This gear is the first reduction in a hand-cranked machine: 4.5 turns of the crank to one of its own. The crank's pinion has 10 teeth (module 4, 20°, profile shift 0.5) and is 25.8 mm wide, with its axis 111.9 mm away. The gear sits on the end of a 27.96 mm shaft, on a key 8 mm wide and 25 mm long that stands 3 mm proud, and is kept on by a washer and screw; the shaft has no shoulder behind it, only a shim between gear and frame. It must pass on 360 N m. A spring-loaded latch, 12 mm thick, clicks over its teeth and has to hold that torque against running back. The space round it is 98 mm in radius (96 mm at one screw boss) and 30 mm deep, inside a guard that is partly open to view. 150 are made a year.

Ten teeth times 4.5 gives 45. They need no profile shift at this centre distance, and the 188 mm tip diameter leaves 4 mm to the guard's wall and 2 mm to the boss.

The tooth force is modest, 80 N m / 20.3 mm = 3.9 kN, but the latch clicks over every tooth and the pinion is hard. So the gear is 16MnCr5: turned, broached, hobbed and hardened, with the bore ground. The visible sides are painted.

The key sets the width. At 14 mm radius, 360 N m is 25.7 kN, or about 340 MPa on 3 x 25 mm, so the full key length is needed. A 26 mm wide gear covers it, uses nearly the whole pinion and gives the latch its full 12 mm. The keyway is 8.1 mm wide, so that the gear slides on after hardening.

The body is a plain disc: no web to turn, and flat sides to clamp for hobbing.

The part in CadQuery (millimetres):

```python
"""Large gear."""

from math import acos, cos, degrees, pi, radians, sin, tan
import cadquery as cq


def polar(r, angle, about=(0, 0)):
    return about[0] + r * cos(radians(angle)), about[1] + r * sin(radians(angle))


MODULE, BACKLASH = 4, 0.15
LARGE_GEAR = (45, 0, 188)
LARGE_GEAR_W = 26
SMALL_NEEDLE = (28, 42, 20)
LARGE_KEY = (8, 7, 25, 4)
KEY_ROOM = 0.3
KEYWAY_R = 0.5
KEY_PLAY = 0.1  # the keyway is broached this much wider than the key


def spur(teeth, shift, tip_d, width):
    """A 20 degree involute gear, with a tooth on +x."""
    pitch_r, pressure = MODULE * teeth / 2, radians(20)
    base_r, root_r = pitch_r * cos(pressure), pitch_r - (1.25 - shift) * MODULE
    thickness = MODULE * (pi / 2 + 2 * shift * tan(pressure)) - BACKLASH

    def half_angle(r):
        roll = acos(min(1, base_r / r))
        return degrees(thickness / (2 * pitch_r) + tan(pressure) - pressure - tan(roll) + roll)

    start = max(base_r, root_r - 0.2)
    flank = [polar(r, half_angle(r)) for r in (start + (tip_d / 2 - start) * (i / 5) ** 1.6 for i in range(6))]
    other = [(x, -y) for x, y in flank]
    tooth = (
        cq.Workplane("XY")
        .moveTo(*flank[0])
        .spline(flank[1:], includeCurrent=True)
        .threePointArc((tip_d / 2, 0), other[-1])
        .spline(other[-2::-1], includeCurrent=True)
        .close()
        .extrude(width)
        .val()
    )
    all_teeth = cq.Workplane("XY").polarArray(0, 0, 360, teeth).eachpoint(lambda loc: tooth.moved(loc))
    return cq.Workplane("XY").circle(root_r).extrude(width).union(all_teeth)


def keyway_reach(d, key):
    return d / 2 + key[1] - key[3] + KEY_ROOM


def keyed_bore(d, key, width):
    keyway = (
        cq.Workplane("XY")
        .box(keyway_reach(d, key), key[0] + KEY_PLAY, width, centered=(False, True, True))
        .edges("|Z")
        .fillet(KEYWAY_R)
    )
    return cq.Workplane("XY", origin=(0, 0, -width / 2)).circle(d / 2).extrude(width).union(keyway)


half = spur(*LARGE_GEAR, LARGE_GEAR_W / 2)
gear = half.union(half.translate((0, 0, -LARGE_GEAR_W / 2)))
gear = gear.cut(keyed_bore(SMALL_NEEDLE[0], LARGE_KEY, LARGE_GEAR_W))

result = gear
```
